Design the short cross-member that ties two roof beams together beside a lifting cylinder. Sixty a year.

The beams are 40 mm square steel tubes with 200 mm clear between them. The member's centreline lies 60 mm from the cylinder's axis, and its top is flush with the beams, since the cylinder's mounting plate lies over it. A coupling, up to 50 mm in diameter, rises on that axis until its top is just between the two members, so stay clear of it.

On the side away from the cylinder, a roof panel is held by two M4 screws, 60 mm either side of the middle and 20 mm below the top. There is no access behind them.

One also holds a steel lug under it, 36 mm from the middle, from which the loaded lift, 865 N, hangs for service. In a jam the plate presses down with 2,210 N.

The worst case is the jam: taken at the middle, with hinged ends, it gives 2,210 × 200 / 4 = 110,500 N mm. A 40 × 40 × 2 tube has a section modulus of 3,470 mm³, so that is 32 MPa, well inside S235.

The same tube as the beams also gives a flush top and full-depth weld faces at both ends. Being 40 mm wide, it ends 40 mm from the cylinder's axis and leaves at least 15 mm beside the coupling. Steel lets the lug be welded straight to its underside.

It is sawn to 200 mm, drilled in a jig and coated with the frame. One side has two 6 mm holes at ±60 mm for M4 blind rivet nuts. They sit at mid-height, where bending stress is nil, so they cost no strength. Both members are made alike, with or without the lug.

The part in CadQuery (millimetres):

```python
"""Roof bridge. It runs along Z, with the origin at the middle of the tube; +X faces away from the cylinder, and either Y side can be the top."""

import cadquery as cq

PANEL_NUT_D = 6
TUBE, TUBE_WALL, TUBE_R = 40, 2, 4
HALF = TUBE / 2
BEAM_X = 120
BRIDGE_L = 2 * BEAM_X - TUBE
ROOF_SCREWS = (-60, 60)  # panel screws


def rounded_bar(width, radius, length):
    return cq.Workplane("XY").box(width, width, length).edges("|Z").fillet(radius)


piece = rounded_bar(TUBE, TUBE_R, BRIDGE_L).cut(
    rounded_bar(TUBE - 2 * TUBE_WALL, TUBE_R - TUBE_WALL, BRIDGE_L)
)

result = (
    piece.copyWorkplane(cq.Workplane("YZ", origin=(HALF, 0, 0)))
    .pushPoints([(0, z) for z in ROOF_SCREWS])
    .hole(PANEL_NUT_D, TUBE_WALL)
)
```
